A robot's tool hose keeps its spare length in a flat loop above the arm. When the wrist turns it draws the hose out, and the loop springs back. Design the tray that carries this loop.

Datum: the first M6 thread; x along the arm, y sideways, in mm. The others are at (170, 0), (235, 0), (370, 0), (500, 0), (0, 250) and (480, 250). A steel shelf supports the tray up to y 22, and two 60 mm wide arms, centred on x 0 and 480, up to y 270.

The hose is 60 mm thick. Its centre line swings between x 35 and 400 and out to y 632, then leaves over the +x side near y −5. The loop weighs about 4 kg, and the arm's motion doubles that. Every kilogram here loads the elbow. 400 a year.

The tray overhangs its supports by about 400 mm, so it must be light and still stiff. I fold it from 3 mm 5052, which bends without cracking at a 4.5 mm radius. It weighs about 4 kg; steel would weigh nearly 12.

The floor is 550 × 688 mm. Walls 90 mm high stand on the −x side and at the far end, half as high again as the hose, so the loop can't spring over them. The −x wall also stiffens the overhang. Tray and loop give roughly 25 N m at the supports, which that wall alone would bear at about 6 MPa.

On the +x side the hose has to slide out. From y 30 on, the edge is bent down by 24 mm, so the loop meets a round bend there and not a cut edge. Nearer than that the shelf is in the bend's way and the edge stays flat, and just there the hose leaves. Left as cut, the sheet would rub it with 46 mm of sharp edge and a square corner. So the corner is rounded to 6 mm, and the upper edge to 1 mm, from the near side round the corner and on down the bend's near end. The flat edge lies 3 mm behind the start of the bend, with a 2 mm radius between them, so that this rounding runs through without a nick. Before the edge the hose crosses the screw at (500, 0). A cap head would stand 6 mm high under it, so this screw must be one with a button head, which is smooth and about half as high. Seven 6.6 mm holes take the M6 screws. Powder coating finishes it.

The model, in CadQuery:

```python
"""Loop tray. The brief's datum, the first M6 thread, lies at (80, 50) here; z = 0 is the floor's underside."""

import cadquery as cq

CLEAR = {3: 3.4, 4: 4.5, 5: 5.5, 6: 6.6, 8: 9, 10: 11, 12: 13.5, 16: 17.5, 20: 22, 24: 26}


def grid(across, along):
    return [(u, v) for u in across for v in along]


def from_below(points):
    return [(x, -y) for x, y in points]


SHELF_BACK = -72
GUARD_SCREWS = (250, 315)
TRAY_SCREWS = (80, 450, 580)  # the last needs a button head, as the hose slides over it
TRAY_ARMS = (80, 560)
TRAY_ARM_END = -320
TRAY_SCREWS_AT = [*grid(TRAY_SCREWS, [SHELF_BACK + 22]), *grid(TRAY_ARMS, [TRAY_ARM_END + 20])]
TRAY_HOLES = [*grid(GUARD_SCREWS, [SHELF_BACK + 22]), *TRAY_SCREWS_AT]

t = 3
r = 1.5 * t
corner = r + t
x0, x1, y0, y1 = 50, 600, 34, 722
bend_start, bend_end = 80, 714  # the flanges at -X and +X, along Y


def flange(plane, edge, way, height):
    """The profile of a bend and its flange. edge: the flange's outer face; way: the side it faces; height: its tip's z."""
    up, outer, inner = (1, 0, t) if height > 0 else (-1, t, 0)
    root = edge - way * corner
    return (
        plane.moveTo(root - way * 0.5, outer)
        .lineTo(root, outer)
        .tangentArcPoint((edge, outer + up * corner), relative=False)
        .lineTo(edge, height)
        .lineTo(edge - way * t, height)
        .lineTo(edge - way * t, inner + up * r)
        .tangentArcPoint((root, inner), relative=False)
        .lineTo(root - way * 0.5, inner)
        .close()
    )


# The hose leaves over the flat edge beside the +X bend. This edge lies a step behind the bend, so that one rounding runs along it and down the bend's end
EXIT_STEP, EXIT_CORNER, EXIT_INNER, EXIT_ROUND = 3, 6, 2, 1
bend_x = x1 - corner
exit_x = bend_x - EXIT_STEP

web = (
    cq.Workplane("XY")
    .moveTo(x0 + corner, y0)
    .lineTo(exit_x - EXIT_CORNER, y0)
    .tangentArcPoint((exit_x, y0 + EXIT_CORNER), relative=False)
    .lineTo(exit_x, bend_start - EXIT_INNER)
    .tangentArcPoint((exit_x + EXIT_INNER, bend_start), relative=False)
    .lineTo(bend_x, bend_start)
    .lineTo(bend_x, y1 - corner)
    .lineTo(x0 + corner, y1 - corner)
    .close()
    .extrude(t)
    .pushPoints(from_below(TRAY_HOLES))
    .circle(CLEAR[6] / 2)
    .cutBlind(t)
)

side = cq.Workplane("XZ", origin=(0, bend_start, 0))
left = flange(side, x0, -1, 90).extrude(bend_start - bend_end)
right = flange(side, x1, 1, -24).extrude(bend_start - bend_end)
back = flange(cq.Workplane("YZ", origin=(58, 0, 0)), y1, 1, 90).extrude(592 - 58)

result = (
    web.union(left)
    .union(back)
    .union(right)
    .edges(cq.selectors.NearestToPointSelector((exit_x, (y0 + EXIT_CORNER + bend_start - EXIT_INNER) / 2, t)))
    .fillet(EXIT_ROUND)  # runs on along the edges that join it smoothly
)
```
